- A raised marker on the rolling joint of a robot's forearm. From the floor it gives a rough sign of where the joint stands; exact zero is set elsewhere with a gauge.
- Datum: centre of a flat seat on the turning ring, 106 from the roll axis.
- Seat: 32 along the axis × 40 across, with two M5 threads 10 deep, 12 either side of the centre across the axis.
- The fixed forearm tube, 115 in radius, ends 29 behind the datum. The marker must pass it freely and stand above it to be seen.
- No working load; knocks and splashes are likely.
- Needed: 400 a year.

Nothing loads this marker, so its size comes from being seen and staying clear. I mill it from 6061-T6 flat bar as a plain block, 50 mm along the axis, 40 across and 20 high.

The top stands at a radius of 126 mm, 11 mm above the forearm tube. The rear end stops 25 mm from the seat's centre, which leaves 4 mm to the end of the tube as the joint turns.

The two screws are sunk 8 mm, so no heads stick out to catch a sleeve or a cable. Below them 12 mm of metal remain, and M5 × 20 screws reach 8 mm into the ring. The corners are rounded by 4 mm. I leave the top without a line, because a fine mark here would invite someone to set the joint by it.

The model, in build123d:

```python
"""Zero vane, from the centre of its seat: x along the roll axis, y across it, z outward. It bears no mark: the joint's exact zero is set elsewhere with a gauge."""

import math
from collections import namedtuple
from build123d import *

LEAD_IN = 0.8
CLEARANCE = {3: 3.4, 4: 4.5, 5: 5.5, 6: 6.6, 8: 9, 10: 11, 12: 13.5, 16: 17.5, 20: 24}
COUNTERBORE = {5: 10, 6: 11, 8: 15, 10: 18, 12: 20}
ZERO_WIDE = 40
ZERO_LONG = 44


def polar(radius, angle, centre=(0, 0)):
    return centre[0] + radius * math.cos(math.radians(angle)), centre[1] + radius * math.sin(math.radians(angle))


def up(x, y, z):
    return Plane((x, y, z), (1, 0, 0), (0, 0, 1))


def rounded(corners):
    """A face from corners (u, v) or (u, v, radius)."""
    with BuildSketch() as sketch:
        Polygon(*[c[:2] for c in corners], align=None)
        for u, v, radius in (c for c in corners if len(c) > 2):
            fillet(sketch.vertices().sort_by_distance((u, v, 0))[0], radius)
    return sketch.sketch


def belt(circles, inset=0):
    """A face whose outline runs anticlockwise round circles (u, v, radius); a negative radius is a hollow."""
    circles, spans = [(u, v, r - inset) for u, v, r in circles], []
    for (u0, v0, r0), (u1, v1, r1) in zip(circles, circles[1:] + circles[:1]):
        out = math.degrees(math.atan2(v1 - v0, u1 - u0) - math.acos((r0 - r1) / math.hypot(u1 - u0, v1 - v0)))
        spans.append((polar(r0, out, (u0, v0)), polar(r1, out, (u1, v1)), out))
    with BuildSketch() as sketch:
        with BuildLine():
            for (u, v, r), before, after in zip(circles, spans[-1:] + spans, spans):
                turn = (after[2] - before[2]) % 360 - 360 * (r < 0)
                ThreePointArc(before[1], polar(r, before[2] + turn / 2, (u, v)), after[0])
                Line(after[0], after[1])
        make_face()
    return sketch.sketch


def slab(outline, face, thick, edge=0):
    """The outline laid on the face and extruded along its normal, with rounded edges."""
    with BuildPart() as part:
        extrude(face * outline, thick, dir=face.z_dir)
        if edge:
            fillet(part.edges(), edge)
    return part.part


def turned(profile, face=Plane.XY):
    """A solid of revolution about the face's normal, from corners (diameter, height) or (diameter, height, radius)."""
    with BuildPart() as part:
        revolve(face * (Plane.XZ * rounded([(c[0] / 2, *c[1:]) for c in profile])), Axis(face.origin, face.z_dir))
    return part.part


Bore = namedtuple("Bore", "face steps through", defaults=[False])  # steps (diameter, depth), each with a lead-in
Holes = namedtuple("Holes", "face spots kind d depth pitch head sink point", defaults=[0, 0, 0, 0])
Notches = namedtuple("Notches", "face ends wide high")  # screw pockets that open to the rim, each from its hole outward


def drilled(face, spots, m, depth, sink=0):
    """Clearance holes for screws of size m, counterbored by sink."""
    return Holes(face, spots, "drill", CLEARANCE[m], depth, 0, COUNTERBORE[m] if sink else 0, sink)


def drill_depth(holes):
    return holes.depth + {"tap": 3 * holes.pitch, "ream": 2, "drill": 0}[holes.kind]


def cutters(features):
    """The solids that bores and holes take away."""
    solids = []
    for f in features:
        if isinstance(f, Bore):
            profile, top = [(0, 0)], 0
            for d, depth in f.steps:
                profile += [(d + 2 * LEAD_IN, -top), (d, -top - LEAD_IN), (d, -depth)]
                top = depth
            solids.append(turned(profile + [(0, -top)], f.face))
        elif isinstance(f, Notches):
            solids += [slab(belt([(*inner, f.wide / 2), (*outer, f.wide / 2)]), f.face, f.high + 1) for inner, outer in f.ends]
        elif isinstance(f, Holes):
            mouth = [(0, 0), (f.head, 0), (f.head, -f.sink), (f.d, -f.sink)] if f.sink else [(0, 0), (f.d, 0)]
            core = f.d - f.pitch if f.kind == "tap" else f.d - 0.08
            tip = [(core, -f.depth), (core, -drill_depth(f))] if f.kind != "drill" else []
            hole = turned(mouth + [(f.d, -f.depth)] + tip + [(0, -drill_depth(f) - f.point)])
            solids += [f.face.location * Pos(u, v) * hole for u, v in f.spots]
    return solids


def machined(blank, features):
    with BuildPart() as part:
        add(blank)
        add(cutters(features), mode=Mode.SUBTRACT)
    return part.part


ZERO_SPOTS = [(0, s * 12) for s in (1, -1)]
Block = namedtuple("Block", "long wide high corner holes")
ZERO_VANE = Block(ZERO_LONG + 6, ZERO_WIDE, 20, 4, drilled(up(0, 0, 20), ZERO_SPOTS, 5, 21, 8))
MARK_WIDE, MARK_DEEP = 2, 1
size = ZERO_VANE
mark = False

with BuildPart() as part:
    with BuildSketch():
        RectangleRounded(size.long, size.wide, size.corner)
    extrude(amount=size.high)
    if mark:
        with Locations((0, 0, size.high)):
            Box(size.long, MARK_WIDE, 2 * MARK_DEEP, mode=Mode.SUBTRACT)

result = machined(part.part, [size.holes])
```
